The saddle is the middle plate of a two-axis specimen stage: it slides in y on the plate below and carries the x slide above.

Datum: the stage's middle, heights from the saddle's underside.

- Below: two guide blocks, 17 mm wide, at x ±24, y = 2, each with four M2 threads, 2.5 mm deep, on 12 mm (x) by 8 mm (y).
- Above: two guide rails along x, 53 mm long, at y ±14, with M2 screws at x ±7.5 and ±22.5.
- The y micrometer lies along y at x = 0, 2 mm up. Its holder is 18 mm wide, from y = -66 to -51, and has a flange to the left at the height of the saddle's top, with two M3 threads at x = -15, y = -62.5 and -54.5. Its spindle presses on a 5 mm pin in the plate below, at x = 0, y = -34, whose top is 5 mm up.
- The x micrometer pushes left on a 3 mm pin whose end stands at x = 11.5, y = 41, 3 mm up. Its holder moves with the x slide, spans x = 26 to 41 and y = 32 to 50, and reaches 2.5 mm below the saddle's underside.
- Each slide travels 12.5 mm either way; the places given here are at mid travel.
- Spring pins, 3 mm: underneath at (0, -8), on top at (-39, 0).
- Each micrometer carries up to 22 N and reads to 0.01 mm.
- 40 a year.

Both guide pairs are screwed to this plate, so it is 6061, faced on both sides on the mill. That seats them flat, but doesn't square them: no edge locates them, and M2 screws in the rails' 2.4 mm holes let a rail turn by 0.4 mm over 45 mm, about 0.5°. One x rail is therefore set square to the y travel, with a dial gauge run along a square that lies against it, and the other is set parallel to the first with the gauge, before their screws are tightened.

It is 6 mm thick. The block screws' heads sink 2 mm, and a 6 mm M2 screw then leaves 2 mm in the block's 2.5 mm thread.

The main area covers x = -43 to 36 and y = -18 to 30, enough for the guides and the left spring pin. Two narrow arms do the rest. The front one must pass beside the micrometer's holder, which ends at x = -9, so it runs from x = -25 to -10. It reaches y = -68, 2 mm past the holder: an arm that ends level with the holder, at y = -66, leaves the 6.72 mm countersink at y = -62.5 a rim of only 0.14 mm, which burrs or breaks out. This one leaves 2.14 mm.

The micrometer's force acts 17.5 mm beside that arm's middle: 22 x 17.5 = 385 N mm. Over 40 mm of arm, 15 mm wide, this shifts the micrometer by about 2 µm, well below its 10 µm reading.

The rear lug ends at x = 10.5. Its 3 mm pin is pressed 7 mm into the edge and stands out 1 mm.

The part in CadQuery (millimetres):

```python
"""Stage saddle. The arm in front carries the y micrometer, and the lug behind holds the x micrometer's anvil."""

import math
import cadquery as cq

CLEARANCE = {2: 2.4, 3: 3.4, 4: 4.5, 5: 5.5, 6: 6.6}
COUNTERBORE = {2: 4.2, 3: 6.2, 5: 9.5, 6: 11}
COUNTERSINK = 2.24  # times the thread, ISO 10642
DRILL_POINT = 118
LEAD_IN = 0.3
PRESS = 0.02
GUIDE_PITCH = 15
GUIDE_BX = 8
GUIDE_BY = 12
GUIDE_HOLES = [k * GUIDE_PITCH for k in (-1.5, 1.5, -0.5, 0.5)]
Y_GUIDE_X, Y_GUIDE_Y, X_GUIDE_Y, GUIDE_SCREW_SINK = 24, 2, 14, 2
SADDLE_LEFT, SADDLE_RIGHT, SADDLE_FRONT, SADDLE_BACK, SADDLE_T, SADDLE_ARM_X, SADDLE_LUG_LEFT, SADDLE_LUG_Y = -43, 36, -18, 30, 6, (-25, -10), -5, 46
SADDLE_ARM_Y = -68  # past the micrometer's holder, for a rim at the front countersink
INSIDE_R = 4.5
STEM_L = 15
SPINDLE_OUT = 14.5
HOLDFAST_HOLES = [(STEM_L / 2 + x, 15) for x in (-4, 4)]
Y_ANVIL_D = 5
Y_ANVIL_Y = -34
X_ANVIL_D, X_ANVIL_L, X_ANVIL_OUT, SADDLE_LUG_RIGHT, X_MICROMETER_Y = 3, 8, 1, 10.5, 41
Y_SHOULDER = Y_ANVIL_Y - Y_ANVIL_D / 2 - SPINDLE_OUT - STEM_L
PEG_D = 3
PEG_SPAN = 78
Y_PEG = -8
X_RAIL_SPOTS = [(x, s * X_GUIDE_Y) for x in GUIDE_HOLES for s in (-1, 1)]
Y_BLOCK_SPOTS = [(s * Y_GUIDE_X + x * GUIDE_BY / 2, Y_GUIDE_Y + y * GUIDE_BX / 2) for s in (-1, 1) for x in (-1, 1) for y in (-1, 1)]
Y_HOLDFAST_SPOTS = [(-y, Y_SHOULDER + x) for x, y in HOLDFAST_HOLES]


def tan(degrees):
    return math.tan(math.radians(degrees))


def anvil_hole():
    """A blind hole that ends in the drill's point, reamed for the anvil, with a chamfer at its mouth."""
    drill_r = (X_ANVIL_D - 0.2) / 2
    press_r = (X_ANVIL_D - PRESS) / 2
    seat = X_ANVIL_L - X_ANVIL_OUT
    return (
        cq.Workplane("XY", origin=(SADDLE_LUG_RIGHT, X_MICROMETER_Y, SADDLE_T / 2))
        .polyline([
            (0, 0),
            (0, press_r + LEAD_IN),
            (-LEAD_IN, press_r),
            (-seat, press_r),
            (-seat, drill_r),
            (-X_ANVIL_L, drill_r),
            (-X_ANVIL_L - drill_r / tan(DRILL_POINT / 2), 0),
        ])
        .close()
        .revolve(360, (0, 0, 0), (1, 0, 0))
    )


ARM_LEFT, ARM_RIGHT = SADDLE_ARM_X

saddle = (
    cq.Workplane("XY")
    .polyline([
        (SADDLE_LEFT, SADDLE_FRONT),
        (ARM_LEFT, SADDLE_FRONT),
        (ARM_LEFT, SADDLE_ARM_Y),
        (ARM_RIGHT, SADDLE_ARM_Y),
        (ARM_RIGHT, SADDLE_FRONT),
        (SADDLE_RIGHT, SADDLE_FRONT),
        (SADDLE_RIGHT, SADDLE_BACK),
        (SADDLE_LUG_RIGHT, SADDLE_BACK),
        (SADDLE_LUG_RIGHT, SADDLE_LUG_Y),
        (SADDLE_LUG_LEFT, SADDLE_LUG_Y),
        (SADDLE_LUG_LEFT, SADDLE_BACK),
        (SADDLE_LEFT, SADDLE_BACK),
    ])
    .close()
    .extrude(SADDLE_T)
)

# the inside corners, at the roots of the arm and the lug
saddle = (
    saddle.edges("|Z")
    .edges(cq.selectors.BoxSelector(
        (ARM_LEFT - 1, SADDLE_FRONT - 1, -1),
        (SADDLE_LUG_RIGHT + 1, SADDLE_BACK + 1, SADDLE_T + 1),
    ))
    .fillet(INSIDE_R)
)

# from above: guide block screws, rail screws and a peg
saddle = (
    saddle.faces(">Z").workplane(origin=(0, 0, 0))
    .pushPoints(Y_BLOCK_SPOTS)
    .cboreHole(CLEARANCE[2], COUNTERBORE[2], GUIDE_SCREW_SINK)
    .faces(">Z").workplane(origin=(0, 0, 0))
    .pushPoints(X_RAIL_SPOTS)
    .hole(2)
    .faces(">Z").workplane(origin=(0, 0, 0))
    .pushPoints([(-PEG_SPAN / 2, 0)])
    .cskHole(PEG_D - PRESS, PEG_D - PRESS + 2 * LEAD_IN, 90)
)

# from below, where the workplane's y points to the front: holdfast screws and a peg
saddle = (
    saddle.faces("<Z").workplane(origin=(0, 0, 0))
    .pushPoints([(x, -y) for x, y in Y_HOLDFAST_SPOTS])
    .cskHole(CLEARANCE[3], COUNTERSINK * 3, 90)
    .faces("<Z").workplane(origin=(0, 0, 0))
    .pushPoints([(0, -Y_PEG)])
    .cskHole(PEG_D - PRESS, PEG_D - PRESS + 2 * LEAD_IN, 90)
)

result = saddle.cut(anvil_hole())
```
